- Seats a spinning lidar on the lid of a sensor head. The lidar must return to the same direction after removal, as the cameras are calibrated to it.
- Datum: lidar axis, on the lid's top face at z = 0.
- Lidar: flat base, 103 in diameter, 0.8 kg; central 1/4-20 thread, 9 deep, and two 4 mm pin holes at x = ±44.45, 6 deep. Its screw is 12.7 long with a 9.5 mm head and comes from below.
- Lid: 160 mm square; four M4 threads at (±45, ±45), and two 4 mm pins at y = ±44.45, standing 7 mm high.
- The M4 screws must be reachable with the lidar in place.
- Shocks of 3 g, 25 N.
- Outdoors; 50 a year.

Direction matters more than strength here, so all pin holes are machined in a solid piece of 6061-T6. The lidar's seat and its two pin holes are cut in one set-up and stay square to each other. On the lid side one pin meets a close hole and the other a slot that points at it, so the pitch of the pins needn't agree exactly.

The seat is a 100 mm drum, 22 mm high. A 70 mm pocket, 16 mm deep, opens from below and takes the screw's head. The 6 mm web above it leaves 6.7 mm of screw in the lidar's thread.

The foot is a 106 mm square, 4 mm thick. Its corners reach past the lidar, so the M4 screws can be turned from above with the lidar on. Four windows on the diagonals take out metal where there are no pins.

The model, in build123d:

```python
"""Lidar riser."""

import math
from build123d import *

CUT = Mode.SUBTRACT
LOW = (Align.CENTER, Align.CENTER, Align.MIN)
SIDES = (1, -1)
clear = {3: 3.4, 4: 4.5, 5: 5.5, 6: 6.6, 8: 9.0, 10: 10.5, 16: 16.5}
lead_in = 0.3


def corners(x, y, at=(0, 0)):
    return [(at[0] + i * x, at[1] + j * y) for j in SIDES for i in SIDES]


def pair(x, y):
    return [(x, y), (-x, y)]


press_grip = 0.02  # of a dowel in its reamed hole
riser_w, riser_t, riser_r, riser_d, riser_h, riser_screws = 106, 4, 6, 100, 22, corners(45, 45)
riser_pocket, lidar_pins = (70, 16), pair(44.45, 0)  # 16-line lidar base: 1/4-20 thread and two pins 88.9 apart
riser_window, riser_window_angles = (24, 38, 14), (45, 135, 225, 315)  # width, inner radius, depth
riser_pins = [(y, x) for x, y in lidar_pins]
pin_play = 0.02
slot_play = 1.5


def level(z):
    return Plane.XY.offset(z)


def circles(plane, spots, d):
    with BuildSketch(plane) as sketch:
        with Locations(*spots):
            Circle(d / 2)
    return sketch.sketch


def pads(plane, spots, w, h, r=0):
    with BuildSketch(plane) as sketch:
        with Locations(*spots):
            RectangleRounded(w, h, r) if r else Rectangle(w, h)
    return sketch.sketch


def slots(plane, spots, length, width, rotation=0):
    with BuildSketch(plane) as sketch:
        with Locations(*spots):
            SlotOverall(length, width, rotation=rotation)
    return sketch.sketch


def pin_slot(plane, pins, d):
    """The slot for the second of two dowels, along their line."""
    (x0, y0), (x1, y1) = pins
    return slots(plane, [(x1, y1)], d + slot_play, d + pin_play, math.degrees(math.atan2(y1 - y0, x1 - x0)))


def pin_seats(plane, pins, d, depth):
    """A hole and a slot for two dowels, along the plane's normal."""
    extrude(circles(plane, pins[:1], d + pin_play), depth, mode=CUT)
    extrude(pin_slot(plane, pins, d), depth, mode=CUT)


def mouths(part, d):
    """The edges of a piece's bores of one diameter."""
    return part.edges().filter_by(lambda edge: edge.geom_type == GeomType.CIRCLE and abs(edge.radius - d / 2) < 0.001)


lidar_screw_hole, pin_hole, pin_depth = 6.8, 4 - press_grip, 7


def riser_window_at(angle):
    width, inner, _ = riser_window
    with BuildSketch() as sketch:
        with PolarLocations(inner + width / 2, 1, start_angle=angle):
            RectangleRounded(width, width, 5)
    return sketch.sketch


with BuildPart() as part:
    extrude(pads(Plane.XY, [(0, 0)], riser_w, riser_w, riser_r), riser_t)
    Cylinder(riser_d / 2, riser_h, align=LOW)
    Cylinder(riser_pocket[0] / 2, riser_pocket[1], align=LOW, mode=CUT)
    Cylinder(lidar_screw_hole / 2, riser_h, align=LOW, mode=CUT)
    extrude(circles(Plane.XY, riser_screws, clear[4]), riser_t, mode=CUT)
    extrude(circles(level(riser_h), lidar_pins, pin_hole), -pin_depth, mode=CUT)
    chamfer(mouths(part, pin_hole).group_by(Axis.Z)[-1], lead_in)
    pin_seats(Plane.XY, riser_pins, 4, pin_depth + 0.5)
    for angle in riser_window_angles:
        extrude(Pos(0, 0, riser_h) * riser_window_at(angle), -riser_window[2], mode=CUT)

result = part.part
```
